At each end of a bottle-packing head a pair of legs holds a cross bar with a light sensor, or its reflector, below the bottles' necks. Design the leg. Measure down from the top edge of the beam it is screwed to, on the leg's centreline. The beam has two M8 threads 15 mm down, 32 mm apart. The cross bar is 30 mm square and is held by one M8 screw at 538 mm. Each leg carries about 0.42 kg of bar and sensor, which swings with the head at up to 3 g in any direction. The M8 screws are 20 mm long and should keep 12 mm of thread. The head is hosed down. 6,000 a year.

Nothing here needs a fold, so the leg is a flat strip cut by laser in one pass. 5052-H32 withstands water, and an anodised coat keeps it clean.

The screws give the thickness: 20 − 12 = 8 mm. The strip is 56 mm wide, which leaves 7.5 mm beside the two upper 9 mm holes, and 560 mm long, so it covers the full height of the cross bar. All corners are rounded by 6 mm.

A row of nine 14 mm holes runs down the middle, 33 mm apart. The weakest section is at the two upper screw holes, when the head swings across the strip's thin side: 0.42 kg at 3 g is 12.4 N, and 12.4 × 523 mm / 405 mm³ = 16 MPa; the strip's own weight adds about 13. Strength is ample. How far the sensor sways after a fast stop is to be tested.

The part in FreeCAD (millimetres):

```python
"""Leg. y = 0 is level with the beam's top."""

import FreeCAD as App
import Part
from FreeCAD import Vector

CLEAR = {3: 3.4, 4: 4.5, 5: 5.5, 6: 6.6, 8: 9, 10: 11, 12: 13.5, 16: 17.5, 20: 22, 24: 25}  # ISO 273

LEG = dict(wide=56, long=560, thick=8, hole=14, holes=9, pitch=33)
BAR_DROP = LEG["long"] - 22  # cross bar below the beams' tops

leg = Part.makeBox(LEG["wide"], LEG["long"], LEG["thick"], Vector(-LEG["wide"] / 2, -LEG["long"], 0))
corners = [e for e in leg.Edges if e.BoundBox.ZLength > LEG["thick"] / 2]
leg = leg.makeFillet(6, corners)

holes = [
    Part.makeCylinder(LEG["hole"] / 2, LEG["thick"] + 2, Vector(0, -54 - k * LEG["pitch"], -1))
    for k in range(LEG["holes"])
]
holes += [
    Part.makeCylinder(CLEAR[8] / 2, LEG["thick"] + 2, Vector(x, y, -1))
    for x, y in [(-16, -15), (16, -15), (0, -BAR_DROP)]
]

result = leg.cut(holes)
Part.show(result)
```
